A gearmotor drives a turntable by chain and needs a stand that can slide to tension it. Datum: the vertical output axis and the plane of the floor pads; the table lies toward −x.

- Gearmotor: 17 kg, sits on top with its shaft down, four M8 screws on a 104 square. Its mounting face is 86 above the pads.
- The 81 mm sprocket is already on the shaft when the motor is lowered in. The chain runs toward −x, 40.5 above the pads, in a band that widens to 110 toward the table.
- Floor pads: M8 threads at x ±45, y ±101.5.
- Two M8 × 30 jack screws at y ±92, 5 above the pads, push toward +x. They are threaded through fixed plates that stand from x −100 to −85.
- Adjustment: at least 8 mm each way.
- Peak chain pull: 5.3 kN.
- Indoor, dusty. 120 a year.

Chain pull is the main load, so the sheet should stand in line with it. A hat-shaped fold in 6 mm S235 does that: two webs run along x, and the open ends let the chain through. Inside, the webs are 148 apart, well clear of the 110 mm band.

The top is 86 high and has an 88 mm hole, so the 81 mm sprocket passes with 3.5 mm all round. Rivet nuts on the 104 square take the motor's screws from above, since nobody can hold a nut underneath.

The feet have slots 26 × 9 along x, which give an M8 screw 9 mm each way. The jack screws bear on the feet's end edges. They take the pull, so the slots needn't hold by friction alone. Only one strand of the chain pulls, about 47 mm off the middle at the jacks, so the nearer screw takes 5.3 × (92 + 47) / 184 = 4.0 kN and the other 1.3 kN.

The jack screws are too short. With 15 mm in the plate and 10 mm from there to the bracket's end, an M8 × 30 pushes at most 5 mm past the middle position before its head meets the plate, at least 3 mm less than needed. An M8 × 35 cap screw isn't sure to do either, as up to 3.75 mm under its head may have no thread, which leaves 6.25 mm. Feet long enough for an M8 × 30 would meet the plates before the bracket had moved 8 mm toward the table. So the designer of the plates is asked to fit M8 × 40 hexagon screws threaded to the head: with up to 4 mm plain there, they still reach 40 − 4 − 15 − 10 = 11 mm, and the bracket suits them as it is.

Laser cutting and four bends need no special tool. The part is powder coated.

The part in build123d (millimetres):

```python
"""Table drive bracket."""

from types import SimpleNamespace
from build123d import *

CLEAR = {3: 3.4, 4: 4.5, 5: 5.5, 6: 6.6, 8: 9, 10: 11, 12: 13.5, 16: 17.5}  # ISO 273 medium
RIVET_NUT = {4: (6.1, 8.5), 5: (7.1, 10.5), 6: (9.1, 14), 8: (11.1, 15)}  # hole, and length as set
RIVET_NUT_SINK = 1.2
TABLE_MOTOR = SimpleNamespace(frame=63, hand=1, foot=0, lid=(0, 0, 1), half=72, width=104, bolt=8, bolts=104, shaft=25, stub=56, motor=156, length=290, rating="0.75 kW with brake, 30 to 1, 110 N m", grams=17000)
BRACKET, BRACKET_T, BRACKET_FOOT = (150, 140, 86), 6, 55
DOWN = (Align.CENTER, Align.CENTER, Align.MAX)
X, Y, Z = Vector(1, 0, 0), Vector(0, 1, 0), Vector(0, 0, 1)


def at(x, y, z, way=Z, across=None):
    """A place whose z axis points along way, and whose x axis along across."""
    return Plane((x, y, z), x_dir=across or (Y if abs(way.X) > 0.9 else X), z_dir=way).location


def grid(dx, dy, z=0, way=Z):
    """The four corners of a rectangle."""
    return [at(i * dx / 2, j * dy / 2, z, way) for i in (-1, 1) for j in (-1, 1)]


def drill(spots, d, depth):
    with Locations(*spots):
        Cylinder(d / 2, depth, align=DOWN, mode=Mode.SUBTRACT)


def nut_holes(spots, d, t):
    """Countersunk holes for blind rivet nuts."""
    hole = RIVET_NUT[d][0]
    drill(spots, hole, t)
    with Locations(*spots):
        Cone(hole / 2, hole / 2 + RIVET_NUT_SINK, RIVET_NUT_SINK, align=DOWN, mode=Mode.SUBTRACT)


def folded(plane, path, t, length, both=False, radius=None):
    """Sheet of thickness t on the left of a path in the plane, extruded. Its inside radius is t unless another is given."""
    points, radius = [Vector(p) for p in path], radius or t
    left = [Z.cross((b - a).normalized()) for a, b in zip(points, points[1:])]
    other = [p + (m + n) * (t / (1 + m.dot(n))) for p, m, n in zip(points, left[:1] + left, left + left[-1:])]
    with BuildSketch(plane) as section:
        with BuildLine():
            Polyline(*points, *reversed(other), close=True)
        make_face()
        for p, q, m, n in zip(points[1:], other[1:], left, left[1:]):
            outer, inner = (p, q) if m.cross(n).Z > 0 else (q, p)
            fillet(section.vertices().sort_by_distance(outer)[0], radius + t)
            fillet(section.vertices().sort_by_distance(inner)[0], radius)
    extrude(section.sketch, length / 2 if both else length, dir=plane.z_dir, both=both)


def hat(plane, width, height, foot, t, length):
    """A folded bridge with two feet, which stands on the plane's x axis."""
    half = width / 2
    folded(plane, [(-half - foot, 0), (t - half, 0), (t - half, height - t), (half - t, height - t), (half - t, 0), (half + foot, 0)], t, length, both=True)


def slot(spot, length, width, depth):
    """A slot with round ends along the x of its place, cut down from there."""
    with BuildSketch(Plane(spot)) as outline:
        SlotOverall(length, width)
    extrude(outline.sketch, -depth, mode=Mode.SUBTRACT)


def bracket_spots(z):
    return grid(BRACKET[0] - 60, BRACKET[1] + BRACKET_FOOT + 8, z)


length, width, height = BRACKET
with BuildPart() as bracket:
    hat(Plane.YZ, width + 2 * BRACKET_T + 8, height, BRACKET_FOOT - BRACKET_T, BRACKET_T, length)
    drill([at(0, 0, height)], 88, BRACKET_T)
    nut_holes(grid(TABLE_MOTOR.bolts, TABLE_MOTOR.bolts, height), TABLE_MOTOR.bolt, BRACKET_T)
    for spot in bracket_spots(BRACKET_T):  # slots, to tension the chain
        slot(spot, 26, CLEAR[8], BRACKET_T)

result = bracket.part
```
